Low down between two legs of a mobile welding cell, a rail ties the legs together and helps to carry the equipment shelf. From the rail's middle, the legs' faces are 450 mm to each side; each has a 9 mm hole on the rail's axis, and a key reaches it through the leg. Two lengthwise rails, 40 mm square with an M8 thread in their ends, butt against the rail's inner side at 410 mm from the middle. They can be tightened only from the rail's outer side. The shelf lies 20 mm above the axis, and castor stems end 25 mm below it. Each end carries about 625 N. We build 80 a year.

Shelf height and castors leave 20 mm above the axis and 25 mm below, which a 40 x 40 slotted profile fits. It needs only sawing to 900 mm and a few holes, and it matches the lengthwise rails.

Both ends of its core are tapped M8, 26 mm deep, for the screws through the legs. The load comes in 40 mm from the leg, so bending there is only 625 N x 40 mm = 25 N m.

The lengthwise rails hang on M8 screws whose heads slide along this rail's inner slot. To tighten them from outside, a 7 mm hole runs from slot to slot at 410 mm each side of the middle, wide enough for the 5 mm key. These holes sit 40 mm from the ends, clear of the 26 mm threads. The aluminium is anodised.

CAD program (CadQuery, mm):

```python
"""Lower cross rail, drawn standing on one end: its middle is at z = 450. In the cell it lies level, with y upward and the key holes along x."""

import cadquery as cq

GRID, SLOT, SLOT_LIP, SLOT_ROOM, SLOT_DEPTH, PROFILE_R, CORE_D = 40, 8.2, 4.5, 20, 12.2, 4, 6.8

LEG_X = 490
LOWER_X = 410
LOWER_CROSS_L = 2 * (LEG_X - GRID)

half = GRID / 2
floor = half - SLOT_DEPTH

slot = [(-SLOT / 2, 0), (-SLOT / 2, SLOT_LIP), (-SLOT_ROOM / 2, SLOT_LIP), (-SLOT_ROOM / 2, 6.5), (-4.3, SLOT_DEPTH)]
slot += [(-t, d) for t, d in slot[::-1]]
hollow = [(2.2, 3.4), (3.4, 2.2), (7.8, 2.2), (7.8, 7.8), (2.2, 7.8)]

# One slot and one corner hollow, repeated on the four sides
side = (
    cq.Workplane("XY")
    .polyline([(t, d - half) for t, d in slot]).close()
    .polyline([(x - half, y - half) for x, y in hollow]).close()
    .extrude(LOWER_CROSS_L)
)

rail = (
    cq.Workplane("XY")
    .box(GRID, GRID, LOWER_CROSS_L, centered=(True, True, False))
    .edges("|Z").fillet(PROFILE_R)
)
for k in range(4):
    rail = rail.cut(side.rotate((0, 0, 0), (0, 0, 1), 90 * k))

# The core, tapped M8 at both ends
rail = rail.faces(">Z").workplane(origin=(0, 0, 0)).hole(CORE_D)
for end in ("<Z", ">Z"):
    rail = rail.faces(end).workplane(origin=(0, 0, 0)).hole(8, 26)

# Holes across a profile, from slot to slot: through them the key turns the M8 screw whose head lies in the slot and whose thread is in the next profile's core.
key_holes = (
    cq.Workplane("YZ")
    .pushPoints([(0, LOWER_CROSS_L / 2 + x) for x in (-LOWER_X, LOWER_X)])
    .circle(7 / 2)
    .extrude(floor, both=True)
)

result = rail.cut(key_holes)
```
